The hood is the outermost moving part of a pool robot's steerable water outlet, and carries the robot's outlet tube with it. Sizes in mm from the point where its horizontal pivot axis y crosses the pump's axis.
- Pivots: fixed spacers 5 across, ending at y -36.6 in front and y 38.6 at the rear.
- Inside it a domed sleeve, half axes 37.6 (x) and 33.1 (y), turns up to 7° relative to it.
- Outlet tube: clips on by two slots 11 wide at the front and rear, about 70 apart, gripping 23.7 above the pivots.
- Drive: a gear on the rear spacer, from y 35.4 outward, with a recess of 17 x 8 and 1.85 deep in its face. Torque 0.45 N m, 0.9 at peaks.
- Tilt 23° each way, in pool water.
- The impeller below must stay visible.
- Make 200,000 a year.

It has to be clear and take the snap of the outlet tube, so it is moulded polycarbonate, 1.7 mm thick.

Only a ring is needed. It follows the sleeve's dome, 1 mm clear in x and 0.3 mm at the pivots, and reaches from 1 to 12 mm above the axis. Round each pivot its hem dips, to leave material under the holes. These are 5.3 mm across on the 5 mm spacers, in a boss of 11 mm in front and 14 mm at the rear.

A raised key, 17 x 8 x 1.8 mm, enters the gear's recess and takes the torque, so no screw has to. Two pockets in it avoid a thick lump that would sink.

Two tabs, 10.3 mm wide at the foot and 9.9 mm at the tip, rise to 30.5 mm and hold the outlet tube under barbs of 1.3 mm. Slides form the pivot bosses, their holes and the barbs.

CAD program (CadQuery, mm):

```python
"""Hood."""

from math import radians, sqrt, tan
import cadquery as cq

CLEAR_WALL = 1.7
DRAFT = 1
FINE_DRAFT = 0.6
TRUNNION_Y = 31.1
HOOD_A, HOOD_B, HOOD_TOP = 40.3, 35.1, 12
HOOD_HEM = 1
TAB_W, TAB_TOP = 10.5, 30.5
SPACER_D = 5
FRONT_SPACER = 5.5
REAR_SPACER = 7.5
TO_REAR = cq.Plane((0, 0, 0), (-1, 0, 0), (0, 1, 0))


def lean(height, draft=DRAFT):
    return abs(height) * tan(radians(draft))


def turned(corners):
    """A revolve of (radius, y) corners about the pivot axis."""
    return cq.Workplane("XY").polyline(corners).close().revolve(360, (0, 0, 0), (0, 1, 0))


def dome(a, b, low, high):
    """A ball of half axes a, b, a above the pivots, which runs out into a drafted skirt below them."""
    steps = max(8, round((high - low) / 3))
    heights = [low + (high - low) * k / steps for k in range(steps + 1)]
    sizes = [sqrt(1 - (max(h, 0) / a) ** 2) - h * tan(radians(DRAFT)) / a for h in heights]
    sections = [
        cq.Wire.makeEllipse(a * s, b * s, cq.Vector(0, 0, h), cq.Vector(0, 0, 1), cq.Vector(1, 0, 0))
        for h, s in zip(heights, sizes)
    ]
    return cq.Workplane(obj=cq.Solid.makeLoft(sections))


def hood_hem(reach=50):
    """What lies under the hood's lower edge (x, z), which dips round each pivot."""
    half = [(9, -6.5), (21, HOOD_HEM), (reach, HOOD_HEM), (reach, -20)]
    return (
        cq.Workplane("XZ")
        .polyline(half + [(-x, z) for x, z in reversed(half)])
        .close()
        .extrude(50, both=True)
        .edges("|Y")
        .filter(lambda e: abs(e.Center().z + 6.5) < 0.1)
        .fillet(12)
        .edges("|Y")
        .filter(lambda e: abs(abs(e.Center().x) - 21) < 0.1)
        .fillet(25)
    )


GEAR_Y = HOOD_B + 0.3
GEAR_KEY_W, GEAR_KEY_H, GEAR_KEY_R, GEAR_KEY_L = 17, 8, 1.5, 1.8


def make_hood():
    hood = dome(HOOD_A, HOOD_B, -8, HOOD_TOP)

    # Snap tabs for the outlet tube of the host
    tab = [
        (HOOD_B - 2.2, 7.5),
        (HOOD_B + 0.1, 7.5),
        (HOOD_B - 0.1, TAB_TOP - 7),
        (HOOD_B + 1.2, TAB_TOP - 6.8),
        (HOOD_B + 1.1, TAB_TOP - 4.5),
        (HOOD_B - 0.6, TAB_TOP),
        (HOOD_B - 1.9, TAB_TOP),
    ]
    arm = (
        cq.Workplane("YZ")
        .polyline(tab)
        .close()
        .extrude(TAB_W, both=True)
        .intersect(cq.Workplane("XY").rect(TAB_W, 90).extrude(TAB_TOP + 1, taper=FINE_DRAFT))
    )
    hood = hood.union(arm).union(arm.mirror("XZ"))

    # Front boss, with a chamfered tip
    root, end = HOOD_B - 2, TRUNNION_Y + FRONT_SPACER - 0.2
    tip = 11 / 2 - lean(end - root)
    hood = hood.union(
        turned([(0, -root), (11 / 2, -root), (tip, -end + 0.2), (tip - 0.2, -end), (0, -end)])
    )

    # Rear boss and the gear's key
    hood = hood.union(
        turned([(0, root), (14 / 2, root), (14 / 2 - lean(GEAR_Y - root), GEAR_Y), (0, GEAR_Y)])
    )
    key = cq.Sketch().rect(GEAR_KEY_W, GEAR_KEY_H).vertices().fillet(GEAR_KEY_R)
    hood = hood.union(
        cq.Workplane(TO_REAR)
        .workplane(offset=root)
        .placeSketch(key)
        .extrude(GEAR_Y + GEAR_KEY_L - root, taper=FINE_DRAFT)
    )
    inner, outer = 4.2, GEAR_KEY_W / 2 - 1.5
    pockets = (
        cq.Sketch()
        .push([(-(inner + outer) / 2, 0), ((inner + outer) / 2, 0)])
        .rect(outer - inner, GEAR_KEY_H - 3)
        .reset()
        .vertices()
        .fillet(0.8)
    )
    hood = hood.cut(
        cq.Workplane("XZ")
        .workplane(offset=-(GEAR_Y + GEAR_KEY_L))
        .placeSketch(pockets)
        .extrude(GEAR_Y + GEAR_KEY_L - (HOOD_B - 0.3), taper=DRAFT)
    )

    hood = hood.cut(dome(HOOD_A - CLEAR_WALL, HOOD_B - CLEAR_WALL, -9, HOOD_TOP))
    hood = hood.cut(hood_hem())

    # The running fit of the hood on its spacers
    start, reach = TRUNNION_Y - 1, TRUNNION_Y + REAR_SPACER
    r = (SPACER_D + 0.2) / 2
    for side in (-1, 1):
        hood = hood.cut(
            turned([
                (0, side * start),
                (r, side * start),
                (r + lean(reach - start, FINE_DRAFT), side * reach),
                (0, side * reach),
            ])
        )
    return hood


result = make_hood()
```
